- Shaft in a servo's gear train: carries a hardened wheel, 1.0 thick, and drives the next one at 22:8.
- Heights from the carried wheel's lower face. That wheel's hole will be cut to suit this shaft, but can't be ground after hardening.
- Lower bush: bore 1.1, face at -1.1, 0.8 deep. The motor's face lies at -1.9 and must not be touched.
- Between -1.1 and 0 a small gear spins freely on the shaft; its tooth roots are only 1.59 across.
- Upper bush: bore 1.4, face at 6.4, 2.2 deep.
- Driven wheel: 22 teeth, module 0.3, 25°, from 4.5 to 6.35, centres 4.45. The carried wheel's own mesh, on the opposite side, adds 52 N at stall.
- Above 1.7 the room round the axis has a radius of 2.1.
- 0.15 N·m at stall, 770 rpm, greased.
- 4,000 a year.

I cut the eight teeth straight onto a solid shaft, since a bore would weaken a pinion with roots of 1.95. At stall they carry 0.15 / 0.00109 = 138 N.

- The teeth run from 1.0 to 6.35 at 3.21 across, although only the top 1.85 meshes. The rest keeps the shaft stiff.
- From 0 to 1.0 their tops are ground to 2.60. These stubs fit the wheel's hole, so the grinding is done on the outside, and the full teeth form a shoulder.
- The foot is 1.08 across. At 1.38, like the upper journal, it would leave the loose gear less than 0.1 of steel under its teeth. It ends at -1.85, 0.05 clear of the motor. At stall about 70 N bends its shoulder at 70 x 1.45 / 0.124 = 820 MPa, which leaves little reserve.
- The upper journal is 2.1 long. Its shoulder leaves 0.05 of end play.

It is turned from 16MnCr5, hobbed and case-hardened. Journals and thrust faces are ground last.

The part in build123d (millimetres):

```python
"""Third pinion. z = 0 is its lower end, 1.85 below the carried wheel's lower face; heights among the constants count from the underside of the servo's body."""

from math import acos, atan2, cos, hypot, pi, radians, sin, tan
from typing import NamedTuple
from build123d import *

LEAD_IN, FINE_LEAD_IN, EDGE = 0.3, 0.15, 0.1  # at mouths and ends, the last two where the wall has no more
MOTOR_TOP = 23.3
MOTOR_SHAFT_OUT = 1.2
MOTOR_PINION_LONG = 0.75


class Gear(NamedTuple):
    module: float
    teeth: int
    shift: float
    tip_d: float
    backlash: float = 0
    pressure: float = 25

    @property
    def root_d(self):
        return self.module * (self.teeth - 2.5 + 2 * self.shift)


PINIONS = [Gear(0.15, 10, 0.55, 1.95, pressure=20), Gear(0.15, 12, 0.55, 2.24), Gear(0.2, 9, 0.5, 2.33),
           Gear(0.3, 8, 0.5, 3.21, 0.006), Gear(0.3, 9, 0.75, 3.61, 0.006)]
ROOT_BLEND = 0.3  # the tip radius of the basic rack, in modules
FACES, WHEEL_GAP, END_PLAY = [0.4, 0.5, 1, 1.85, 3.3], 0.1, 0.05
DECK, PROUD = 24, 0.1  # the bushes stand proud as thrust faces
STACK = [0, 1, 2, 4, 3]  # the wheels from the deck upward: the fourth lies over the output wheel
LEVELS = [DECK + PROUD + sum(FACES[j] + WHEEL_GAP for j in STACK[:STACK.index(k)]) for k in range(5)]
GEAR_TOP = LEVELS[3] + FACES[3]
STUBS = {3: 2.6, 4: 3}
BUSH_BORE = 1.4
FOOT_BORE = 1.1
JOURNAL_PLAY = 0.02
JOURNAL_D = BUSH_BORE - JOURNAL_PLAY
JOURNAL_LONG = 2.1
FOOT_D, FOOT_END = FOOT_BORE - JOURNAL_PLAY, MOTOR_TOP + END_PLAY
PINION_FEET = [MOTOR_TOP + MOTOR_SHAFT_OUT - MOTOR_PINION_LONG, LEVELS[0], LEVELS[1], FOOT_END, LEVELS[4] - JOURNAL_LONG]


def polar(r, angle):
    return r * cos(angle), r * sin(angle)


def teeth(gear, over=0.0):
    """The outline of a spur gear with a tooth on +x, over larger across its tips: involute flanks, and the roots that the basic rack rolls out."""
    pressure, pitch_r, step = radians(gear.pressure), gear.module * gear.teeth / 2, 2 * pi / gear.teeth
    base_r, root_r, tip_r = pitch_r * cos(pressure), gear.root_d / 2, (gear.tip_d + over) / 2
    thick = gear.module * (pi / 2 + 2 * gear.shift * tan(pressure)) - gear.backlash
    blend = ROOT_BLEND * gear.module
    sunk = pitch_r - root_r - blend
    aside = thick / 2 + sunk * tan(pressure) + blend / cos(pressure)

    def on_root(slope):
        along = sunk / tan(slope)
        u, v = along + blend * cos(slope), pitch_r - sunk - blend * sin(slope)
        return hypot(u, v), (aside + along) / pitch_r - atan2(u, v)

    def on_flank(r):
        roll = acos(base_r / r)
        return r, thick / (2 * pitch_r) + tan(pressure) - pressure - tan(roll) + roll

    root = [on_root(pressure + (pi / 2 - pressure) * t) for t in (0, 0.2, 0.55)]
    flank = [root[0], *[on_flank(root[0][0] + (tip_r - root[0][0]) * t) for t in (0.2, 0.55, 1)]]
    gap = [*root, (root_r, step / 2), *[(r, step - a) for r, a in root[::-1]]]
    edges = []
    for mid in (k * step for k in range(gear.teeth)):
        for curve, way in ((flank, -1), (flank, 1), (gap, 1)):
            edges.append(Edge.make_spline([Vector(polar(r, mid + way * a)) for r, a in curve]))
        edges.append(Edge.make_three_point_arc(*(polar(tip_r, mid + way * flank[-1][1]) for way in (-1, 0, 1))))
    outline = Face(Wire.combine(edges)[0])
    return outline if outline.normal_at().Z > 0 else -outline


def turned(corners):
    """A solid of revolution through corners of diameter and height; a third size rounds the corner."""
    with BuildPart(mode=Mode.PRIVATE) as blank:
        with BuildSketch(Plane.XZ) as section:
            Polygon((0, corners[0][1]), *[(d / 2, z) for d, z, *_ in corners], (0, corners[-1][1]), align=None)
            for d, z, r in (corner for corner in corners if len(corner) == 3):
                fillet(section.vertices().sort_by_distance((d / 2, z))[0], r)
        revolve(axis=Axis.Z)
    return blank.part


def from_foot(corners):
    return [(d, z - corners[0][1], *blend) for d, z, *blend in corners]


def rim(gear, foot, top):
    """The corners of a gear's blank, with the ends of its teeth chamfered."""
    return [(gear.tip_d - 2 * EDGE, foot), (gear.tip_d, foot + EDGE), (gear.tip_d, top - EDGE), (gear.tip_d - 2 * EDGE, top)]


def journal(d, shoulder, end, lead_in=LEAD_IN):
    """The corners of a journal, from its lower end upward."""
    way = 1 if end > shoulder else -1
    return [(d, shoulder, EDGE), (d, end - way * lead_in), (d - 2 * lead_in, end)][::way]


def pinion_profile(k):
    """The corners of pinion k from its foot up: journal, teeth and stubs, journal."""
    stub, top = STUBS[k], journal(JOURNAL_D, GEAR_TOP, GEAR_TOP + JOURNAL_LONG)
    if k == 3:
        shoulder = LEVELS[2] + FACES[2]
        return from_foot([*journal(FOOT_D, LEVELS[2], FOOT_END, FINE_LEAD_IN), (stub - 2 * EDGE, LEVELS[2]), (stub, LEVELS[2] + EDGE),
                          (stub, shoulder), *rim(PINIONS[k], shoulder, GEAR_TOP), *top])
    return from_foot([*journal(JOURNAL_D, LEVELS[4], PINION_FEET[k]), *rim(PINIONS[k], LEVELS[4], LEVELS[3]),
                      (stub, LEVELS[3]), (stub, GEAR_TOP - EDGE), (stub - 2 * EDGE, GEAR_TOP), *top])


k = 3

corners = pinion_profile(k)
with BuildPart() as shaft:
    add(turned(corners))
    extrude(teeth(PINIONS[k], EDGE / 4), amount=corners[-1][1], mode=Mode.INTERSECT)

result = shaft.part
```
